Forty times a year we need the fitting that joins a drone's leg to its skid. All sizes start from the skid's axis.

The skid is a tube of 25 mm with a 3.4 mm hole straight across it, square to the leg. The leg meets it at 90° and ends 55 mm up: a tube 35 mm outside, 33.4 mm inside and slit lengthwise at this end, which a collar squeezes inwards from 3 to 19 mm above the end. On the inboard side the leg has a notch 3.1 mm wide, open at its end, with its round bottom centred 7 mm above that end, and a 3.4 mm hole 14 mm above it for a retaining screw.

The leg leans 25°. A hard landing brings 750 N up through the skid and 55 N m fore and aft. The skid's axis rides 25 mm above the ground on foam, and every millimetre left under this part is stopping distance. Expect mud and dew.

Stopping distance decides the underside. Below the skid the fitting is a half round of only 15 mm radius, 2.4 mm of wall under a 25.2 mm bore, which leaves 10 mm to the ground.

At the leg's end the bending is 17 N m sideways and 55 N m × cos 25° = 50 N m fore and aft, 53 N m together. The spigot, 33.1 mm outside and 24 mm inside, has 2,576 mm³, so it sees about 21 MPa. Acetal yields at about 65 MPa, weighs half as much as aluminium and doesn't corrode, so I mill it from acetal.

The spigot is 32 mm long and 0.3 mm under the leg's bore, so it slides in before the collar closes. Below it a 35 mm neck forms the shoulder on which the leg stands.

A 3 mm pin pressed in 6 mm above the shoulder fits the notch, so the leg goes on one way only. A 3.4 mm hole at 14 mm takes the retaining screw. An M3 bolt holds the skid. Whether pin, screw and grip withstand the landing's twist, 55 N m × sin 25° = 23 N m, is to be tested.

The part in OpenSCAD (millimetres):

```openscad
// Skid tee.

$fn = 96;
eps = 0.01;

M3_CLEAR = 3.4;
EDGE = 0.4;  // lead-in chamfer of bores and spigots
TUBE_WALL = 0.8;
LEG_D = 35;
SKID_D = 25;
TEE_NECK = 55;
TEE_PIN_Z = 6;
TEE_L = 46;
TEE_W = 36;
TEE_D = 30;
TEE_TOP = 16;
TEE_FLAT = -4;
TEE_SPIGOT_D = LEG_D - 2 * TUBE_WALL - 0.3;
TEE_SPIGOT_L = 32;
TEE_HOLLOW = 24;
TEE_BORE = SKID_D + 0.2;
TEE_SEAT = [6.5, 1.5];  // the seat of the skid bolt's head; the bolt works in shear and is only snug
TEE_PIN_HOLE = 2.95;
TEE_KEY_Z = 14;

function polar(r, angle) = [r * cos(angle), r * sin(angle)];

// A round hole that goes down from the XY plane.
module hole(d, depth) {
    translate([0, 0, -depth]) cylinder(d = d, h = depth + eps);
}

// The chamfer at the mouth of a bore.
module lead_in(d) {
    translate([0, 0, -2 * EDGE])
        cylinder(r1 = d / 2 - EDGE, r2 = d / 2 + EDGE + eps, h = 2 * EDGE + eps);
}

// The flanks that run from a flat, `half` wide to each side at height `level`, tangent to a circle of diameter d.
function keel(d, half, level) =
    let (
        turn = atan2(level, half) + acos(d / 2 / norm([half, level])) * (level < -d / 2 ? 1 : -1),
        p = polar(d / 2, turn)
    )
    [[-p.x, p.y], [-half, level], [half, level], p];

module body() {
    rotate([90, 0, 90]) linear_extrude(TEE_L, center = true) {
        circle(d = TEE_D);
        polygon(keel(TEE_D, TEE_W / 2, TEE_FLAT));
        translate([-TEE_W / 2, TEE_FLAT]) square([TEE_W, TEE_TOP - TEE_FLAT]);
    }
}

// The neck and the spigot that enters the leg.
module neck() {
    top = TEE_NECK + TEE_SPIGOT_L;
    rotate_extrude() polygon([
        [0, TEE_TOP - 1],
        [LEG_D / 2, TEE_TOP - 1],
        [LEG_D / 2, TEE_NECK],
        [TEE_SPIGOT_D / 2, TEE_NECK],
        [TEE_SPIGOT_D / 2, top - EDGE],
        [TEE_SPIGOT_D / 2 - EDGE, top],
        [0, top]
    ]);
}

difference() {
    union() {
        body();
        neck();
    }
    translate([TEE_L / 2, 0, 0]) rotate([0, 90, 0]) hole(TEE_BORE, TEE_L + eps);
    for (side = [-1, 1])
        translate([side * TEE_L / 2, 0, 0]) rotate([0, side * 90, 0]) lead_in(TEE_BORE);
    translate([0, 0, TEE_NECK + TEE_SPIGOT_L]) hole(TEE_HOLLOW, TEE_NECK + TEE_SPIGOT_L);
    translate([0, TEE_W / 2, 0]) rotate([-90, 0, 0]) {
        hole(M3_CLEAR, TEE_W + eps);
        translate([0, -TEE_NECK - TEE_PIN_Z, 0]) hole(TEE_PIN_HOLE, TEE_W / 2);
        translate([0, -TEE_NECK - TEE_KEY_Z, 0]) hole(M3_CLEAR, TEE_W / 2);
        hole(TEE_SEAT[0], TEE_SEAT[1]);
    }
}
```
